A gripper's jaw slides on two round shafts. One of them also drives a gear; this one only guides.

- It stands in a 9.5 mm bore in the jaw, 12.5 mm deep, and a #10-32 screw through the jaw reaches 6.6 mm into its end.
- It runs in two bronze bushings of 9.535 mm bore. Measured from the screwed end, they sweep 15.9 to 34.9 mm and 61.9 to 81.0 mm during the stroke.
- Rubber wipers with 9.3 mm lips are slid on over both ends. The outermost point they reach is 83.7 mm.
- The free end enters a hole in the opposite jaw and must stay short of that jaw's face, at 90 mm.
- Bending: 14 N m at the mouth of the jaw's bore.
- Coolant and fine chips are present. The shop needs 2,000 a year.

Wear from chips and the wet surroundings decide the material: 420 stainless, turned, hardened at the surface and ground. At 9.495 mm diameter the shaft has 0.04 mm of play in its bushings, and 14 N m makes 167 MPa.

It is 88.5 mm long. That covers the last wiper by almost 5 mm and stays 1.5 mm inside the other jaw's face.

Both ends have a 30 degree cone, 0.4 mm high, because a square edge would cut the wiper lips as they slide on. The thread is full for 7.3 mm, just past the screw's tip. Its hole ends before the mouth of the jaw's bore, so the section with the most bending is solid. Nothing has to be clocked, so the shaft has no flat.

The part in build123d (millimetres):

```python
"""Plain shaft."""

import math
from collections import namedtuple
from build123d import *

INCH = 25.4
Thread = namedtuple("Thread", "name major pitch drill")
NO_10 = Thread("10-32", 0.190 * INCH, INCH / 32, 4.0)
Tapped = namedtuple("Tapped", "thread full drilled mouth")
TAP_LEAD = 1.5  # pitches by which a bottoming tap runs past the full thread
DRILL_ANGLE, LEAD_ANGLE = 118, 30  # a drill's point; lead-in on shafts and for press fits
SEAL_LEAD_ANGLE, SEAL_LEAD_R = 20, 1  # only for bores that squeeze an O-ring; this shaft has none
EDGE = 0.2
SHAFT_D, SHAFT_L, SHAFT_CHAMFER = 3 / 8 * INCH - 0.03, 88.5, 0.4
SHAFT_CENTRE_D, SHAFT_CENTRE_ANGLE = 2.2, 120  # shallow centre in the free end
SHAFT_HOLE = Tapped(NO_10, 7.3, 10, 5)
TANG_D = 8.6
TANG_L = 1.8
DRILL_POINT = 0.5 / math.tan(math.radians(DRILL_ANGLE / 2))  # times the diameter
LEAD, SEAL_LEAD = (1 / math.tan(math.radians(angle)) for angle in (LEAD_ANGLE, SEAL_LEAD_ANGLE))  # length of a lead-in, times its width


def half_section(rows, rounded=()):
    """Half the section of a round shape about Z, from rows of (diameter, z). Corners listed in rounded get a radius; this shaft lists none."""
    with BuildSketch(Plane.XZ) as section:
        Polygon(*[(d / 2, z) for d, z in rows], align=None)
        for d, z in rounded:
            fillet(section.vertices().sort_by_distance((d / 2, z))[0], SEAL_LEAD_R)
    return section.sketch


def bore(face, points, rows, rounded=()):
    """Cuts a stepped hole, given as rows of (diameter, depth), at each point of a face."""
    closed = [(0, 0), *rows] + ([(0, rows[-1][1])] if rows[-1][0] else [])
    with BuildPart(mode=Mode.PRIVATE) as cutter:
        revolve(half_section([(d, -depth) for d, depth in closed], [(d, -depth) for d, depth in rounded]), Axis.Z)
    with Locations(face), Locations(*points):
        add(cutter.part, mode=Mode.SUBTRACT)


def mouth(d, width, slope=1, at=0):
    return [(d + 2 * width, at), (d, at + width * slope)]


def drilled(d, depth):
    return [(d, depth), (0, depth + DRILL_POINT * d)]


def tap_depth(hole):
    return hole.full + TAP_LEAD * hole.thread.pitch


def tapped(hole, slope=1):
    d, core, depth = hole.thread.major, hole.thread.drill, tap_depth(hole)
    return [*mouth(d, (hole.mouth - d) / 2, slope), (d, depth), (core, depth), *drilled(core, hole.drilled)]


def shaft_rows(tang):
    """From the screwed end. Cones at both ends lead the wipers on."""
    if tang:
        end = [(TANG_D - 2 * EDGE, 0), (TANG_D, EDGE), (TANG_D, TANG_L), (SHAFT_D, TANG_L + (SHAFT_D - TANG_D) / 2 * LEAD)]
    else:
        end = [(SHAFT_D - 2 * SHAFT_CHAMFER, 0), (SHAFT_D, SHAFT_CHAMFER * LEAD)]
    centre = SHAFT_CENTRE_D / 2 / math.tan(math.radians(SHAFT_CENTRE_ANGLE / 2))
    return [(0, 0), *end, (SHAFT_D, SHAFT_L - SHAFT_CHAMFER * LEAD), (SHAFT_D - 2 * SHAFT_CHAMFER, SHAFT_L), (SHAFT_CENTRE_D, SHAFT_L), (0, SHAFT_L - centre)]


with BuildPart() as shaft:
    revolve(half_section(shaft_rows(tang=False)), Axis.Z)
    bore(Plane.XY.reverse(), [(0, 0)], tapped(SHAFT_HOLE))

result = shaft.part
```
